Groomers adjust the blade pressure of their scissors with a coin 1.5 mm thick, and this is the screw they turn. Heights are from the top of the pivot post, which is tapped M2.5 × 0.35 to a depth of 4.6 mm. In normal use the head's underside sits 0.15 mm above the post; tightened fully, it stops on it. Around the post a sprung plate presses four pips, 90 degrees apart and 3.1 mm from the axis, up against the head with 28 N, or 36 N at the stop. The pips are 0.3 mm high and 0.4 mm wide at the top. The head must click over them in axial steps finer than 0.03 mm, cover an 8.2 mm recess in the blade almost fully, and rise no more than 2 mm above the post. Hair must not snag on it. Output is 5,000 a year, used wet and oiled.

Coin and pips both wear the head, so the screw is stainless 420, turned and milled from bar, then hardened and polished.

Sixteen notches on the 3.1 mm radius divide the 0.35 mm pitch into clicks of 0.022 mm, and sixteen is a multiple of the four pips. Each notch is a spherical hollow 0.1 mm deep, so the pips ride out in either direction.

The head is 8 mm across and 1.6 mm high, and its top stands 1.75 mm above the post in normal use. A 0.8 mm chamfer with rounded edges lets hair slide off. The slot is 1.6 mm wide for the coin and 1.1 mm deep, which leaves 0.5 mm of head below it, or 0.4 mm over a notch. The top is dished 0.4 mm.

Under the head, a relief 2 mm across and 1 mm long lets the threading tool run out and the head reach its stop. The 3 mm of thread below it is fully engaged.

The model, in FreeCAD:

```python
"""Tension screw, head up. z = 0 is the underside of the head, in normal use 0.15 mm above the top of the post."""

import FreeCAD as App
import Part
from FreeCAD import Vector

HEAD_D = 8
HEAD_H = 1.6
HEAD_CHAMFER = 0.8
HEAD_FILLET = 0.6
DISH_R, DISH_DEPTH = 10, 0.4
SLOT_W = 1.6
SLOT_DEPTH = 1.1
THREAD_D = 2.5
SCREW_L = 4
RELIEF_D = 2
RELIEF_L = 1
NOTCHES, NOTCH_R, NOTCH_DEPTH, NOTCH_CIRCLE = 16, 1.5, 0.1, 3.1
BREAK = 0.3

head = Part.makeCylinder(HEAD_D / 2, HEAD_H)
top_edge = max(head.Edges, key=lambda e: e.CenterOfMass.z)
head = head.makeChamfer(HEAD_CHAMFER, [top_edge])
cone = next(f for f in head.Faces if isinstance(f.Surface, Part.Cone))
head = head.makeFillet(HEAD_FILLET, [e for e in cone.Edges if isinstance(e.Curve, Part.Circle)])

thread = Part.makeCylinder(THREAD_D / 2, SCREW_L - RELIEF_L, Vector(0, 0, -SCREW_L))
bottom_edge = min(thread.Edges, key=lambda e: e.CenterOfMass.z)
thread = thread.makeChamfer(BREAK, [bottom_edge])
relief = Part.makeCylinder(RELIEF_D / 2, RELIEF_L, Vector(0, 0, -RELIEF_L))

dish = Part.makeSphere(DISH_R, Vector(0, 0, HEAD_H - DISH_DEPTH + DISH_R))
slot = Part.makeBox(
    2 * HEAD_D, SLOT_W, 2 * SLOT_DEPTH, Vector(-HEAD_D, -SLOT_W / 2, HEAD_H - SLOT_DEPTH)
)
notch = Part.makeSphere(NOTCH_R, Vector(NOTCH_CIRCLE, 0, NOTCH_DEPTH - NOTCH_R), Vector(-1, 0, 0))
notches = [
    notch.rotated(Vector(0, 0, 0), Vector(0, 0, 1), i * 360 / NOTCHES) for i in range(NOTCHES)
]

result = head.multiFuse([relief, thread]).cut(dish).cut(slot).cut(notches)
Part.show(result)
```
